Round the 14 mm stem of a quarter-turn water valve lies a soft packing ring, 5 mm high, and this part presses it down and can be tightened again as it wears. From the floor of the packing box, the box is 18.5 mm wide up to 6 mm, then relieved to 20.5 mm up to 10 mm, then threaded M20 x 1.5 up to the neck's end at 16.5 mm. The lever's underside passes at 21.5 mm, and stop blocks, which rise to 20.5 mm, leave a clear circle of 30.5 mm. Pressure is 10.3 bar, outdoors. Allow 1 mm of tightening; we use 12,000 a year.

The force is modest: 10.3 bar on the packing's 115 mm² is about 118 N, plus the squeeze. What matters is fitting a hexagon and 1 mm of travel under the lever.

It is turned from brass C360 hexagon bar, 22 mm across flats, so the spanner flats come with the stock. The corners measure 25.4 mm and turn freely inside the 30.5 mm circle. The stop blocks keep out the jaws of an open spanner, so to tighten the gland the lever comes off and a deep 22 mm socket, less than 30.5 mm outside, goes over the stem.

The hexagon is 3.5 mm high and starts 1 mm above the neck when the foot just touches the packing. That gap is the travel, 20% of the packing's height. Its top is then 0.5 mm below the lever.

A plain nose, 17.9 mm across, reaches through the relief into the 18.5 mm box. The thread above it has a chamfered start and a 2.5 mm relief under the hexagon. The bore is 14.25 mm, so the packing touches the stem and the gland does not.

The model, in CadQuery:

```python
"""Gland, with z along the stem from the ball's centre; the packing box's floor is at z = 43."""

import math

import cadquery as cq

GLAND_D = 20
FINE_PITCH = 1.5
UNDERCUT_W = 2.5
STEM_D = 14
BOX_FLOOR = 43
PACKING_H = 5
GLAND_HEX_Z = 60.5
GLAND_TOP = 64
GLAND_AF = 22
BOX_RELIEF_Z = 49
BOX_RELIEF_W = 4


def stud(shoulder, tip, d, pitch):
    """Outline of a male thread, from its chamfered tip over the relief to the shoulder."""
    way, root = (1 if tip > shoulder else -1), d / 2 - 0.7 * pitch
    return [
        (root, tip),
        (d / 2, tip - way * 0.7 * pitch),
        (d / 2, shoulder + way * UNDERCUT_W),
        (root, shoulder + way * UNDERCUT_W),
        (root, shoulder),
    ]


GLAND_THREAD_Z = BOX_RELIEF_Z + BOX_RELIEF_W
GLAND_FOOT, GLAND_BORE = BOX_FLOOR + PACKING_H, STEM_D + 0.25
GLAND_THREAD = stud(GLAND_HEX_Z, GLAND_THREAD_Z - 1, GLAND_D, FINE_PITCH)
GLAND_OUTLINE = [(GLAND_THREAD[0][0], GLAND_FOOT), *GLAND_THREAD]

body = (
    cq.Workplane("XZ")
    .polyline([(0, GLAND_FOOT), *GLAND_OUTLINE, (0, GLAND_HEX_Z)])
    .close()
    .revolve(360, (0, 0, 0), (0, 1, 0))
)
head = (
    cq.Workplane("XY", origin=(0, 0, GLAND_HEX_Z))
    .polygon(6, GLAND_AF / math.cos(math.pi / 6))
    .extrude(GLAND_TOP - GLAND_HEX_Z)
)
bore = cq.Workplane("XY").circle(GLAND_BORE / 2).extrude(GLAND_TOP)

result = body.union(head).cut(bore)
```
